- Seals a spraying drone's thin plastic canopy to the rim of its nose tub, against rain, spray and hosing (IP65).
- Datum: x from the craft's middle plane, y rearward from its midpoint, z from the rear part of the rim.
- The rim is 4 mm wide, but between the second and third of these corners it narrows forward from 3.6 to 3.1 mm. Its corners, mirrored in x: (0, -313), (93, -283), (134, -184), (134, -85). It is level behind y = -184 and climbs forward from there at 24°.
- Eight screws at x ±48, y -291; ±117.5, -208.5; ±127, -107; ±42, -91.5. Round each, a solid stop on the canopy, 5.1 mm across and 5.0 at its tip, passes through the seal and holds the canopy 2.5 mm off the rim. It lands on a lug 6.7 mm wide that stands inside the rim and is level with it.
- The canopy's wall is 2 mm and bows easily between screws.
- It comes off for service and must seal again.
- 3,000 a year.

The canopy is too thin to squeeze solid rubber between screws, so the gasket is soft closed-cell sponge. It is 3.5 mm high when free; the stops leave 2.5, a squeeze of 29%.

Pressing it in a mould gives the 24° climb at once, so that it lies on the rim without being stretched round the bend. It is one closed loop, with no joint to leak.

The band covers the full rim and 0.5 mm over its inner edge: it is 4.5 mm wide, and 4.1 to 3.6 mm where the rim narrows. At each screw it swells into a ring 11.8 mm across with a 4.5 mm hole. The eight stops carry the loop while the canopy is lowered. Holes of 5.2 mm would be 0.1 to 0.2 mm wider than the stops, and the loop would drop off; at 4.5 mm they are 0.5 to 0.6 mm narrower, so that they stretch over the stops and grip.

The ring should also seal round the stop, but inside the rim less than 1 mm of its width lies on the lug. That is too little to trust against a hose, so the canopy's designer is asked for a nylon sealing washer, 6 mm across, under each screw's head.

The model, in CadQuery:

```python
"""Canopy gasket, uncompressed. The rear part of the rim is at z = 444."""

import math
import cadquery as cq

DRAFT = 1.0
FINE_DRAFT = 0.6
ROOT_X, FRONT_Y = 175, -211
FRONT_Z = 405
FRONT_SWEEP = 22.6
SOCKET_LENGTH = 48
WALL = 4
FLOOR_Z = 372
TOP_Z = 540
NOSE_RIDGE, NOSE_CORNER, NOSE_Z, NOSE_LEAN = (0, -313), (88, -288), 500, 15
NOSE_X, NOSE_BACK, NOSE_CHEEK = 134, -85, (93, -283, 486)
RIM_KNEE, RIM_Z, RIM_SLOPE = -184, 444, 24
CANOPY_GASKET = 3.5
STOP_HOLE = 4.5  # grips the canopy's stops, which are 5.0 across at the tip
CANOPY_SCREWS = [(48, -291), (117.5, -208.5), (127, -107), (42, -91.5)]  # the last pair lies under the tank
Z = cq.Vector(0, 0, 1)
SIDES = (1, -1)


def sin(degrees):
    return math.sin(math.radians(degrees))


def cos(degrees):
    return math.cos(math.radians(degrees))


def tan(degrees):
    return math.tan(math.radians(degrees))


def rim_z(y):
    return RIM_Z + max(RIM_KNEE - y, 0) * tan(RIM_SLOPE)


def both_sides(points):
    return [(side * x, y) for side in SIDES for x, y in points]


def flank(p, q, z, lean):
    """A facet through the plan line p to q at height z, with the solid on its left; it leans outward as it rises."""
    out = cq.Vector(q[1] - p[1], p[0] - q[0], 0).normalized()
    return cq.Vector(p[0], p[1], z), out * cos(lean) - Z * sin(lean)


def facet(a, b, c):
    """A facet through three corners, anticlockwise from outside."""
    a, b, c = cq.Vector(a), cq.Vector(b), cq.Vector(c)
    return a, (b - a).cross(c - a).normalized()


def paired(facets):
    return facets + [(cq.Vector(-p.x, p.y, p.z), cq.Vector(-n.x, n.y, n.z)) for p, n in facets if abs(n.x) > 1e-6]


def faceted(facets, inset=0):
    """The block that the facets bound, each moved inward by inset."""
    block = cq.Workplane("XY", origin=(0, 0, FLOOR_Z)).rect(800, 1000).extrude(TOP_Z - FLOOR_Z)
    for point, normal in facets:
        outside = cq.Workplane(cq.Plane(origin=point - normal * inset, normal=normal)).rect(4000, 4000).extrude(2000)
        block = block.cut(outside)
    return block


def seat_point(t):
    """A plan point on the seat of the left front arm's hinge socket."""
    arm = cq.Location((ROOT_X, FRONT_Y, FRONT_Z), (0, 0, 1), -FRONT_SWEEP)
    return (arm * cq.Location((-SOCKET_LENGTH, t, 0))).toTuple()[0][:2]


def rim_line(lift=0):
    return [(y, rim_z(y) + lift) for y in (-380, RIM_KNEE, NOSE_BACK + 5)]


NOSE_FACE = flank(NOSE_RIDGE, NOSE_CORNER, NOSE_Z, NOSE_LEAN)


def front_seat(inset):
    return flank(seat_point(-40), seat_point(0), FRONT_Z, FINE_DRAFT if inset > 0 else 0)


def nose_tub(inset):
    return faceted(paired([
        NOSE_FACE,
        front_seat(inset),
        flank((NOSE_X, RIM_KNEE), (NOSE_X, NOSE_BACK), RIM_Z, DRAFT),
        flank((NOSE_X, NOSE_BACK), (0, NOSE_BACK), RIM_Z, FINE_DRAFT),
        facet(NOSE_CHEEK, (79, -256, FLOOR_Z), (113.5, -233.8, FLOOR_Z)),
    ]), inset)


def make_canopy_gasket():
    screws = both_sides(CANOPY_SCREWS)
    rim = cq.Workplane("YZ").polyline(rim_line() + rim_line(CANOPY_GASKET)[::-1]).close().extrude(200, both=True)
    return (
        nose_tub(0)
        .cut(nose_tub(WALL + 0.5))
        .pushPoints(screws)
        .circle(11.8 / 2)
        .extrude(TOP_Z - FLOOR_Z)
        .pushPoints(screws)
        .circle(STOP_HOLE / 2)
        .cutBlind(TOP_Z - FLOOR_Z)
        .intersect(rim)
    )


result = make_canopy_gasket()
```
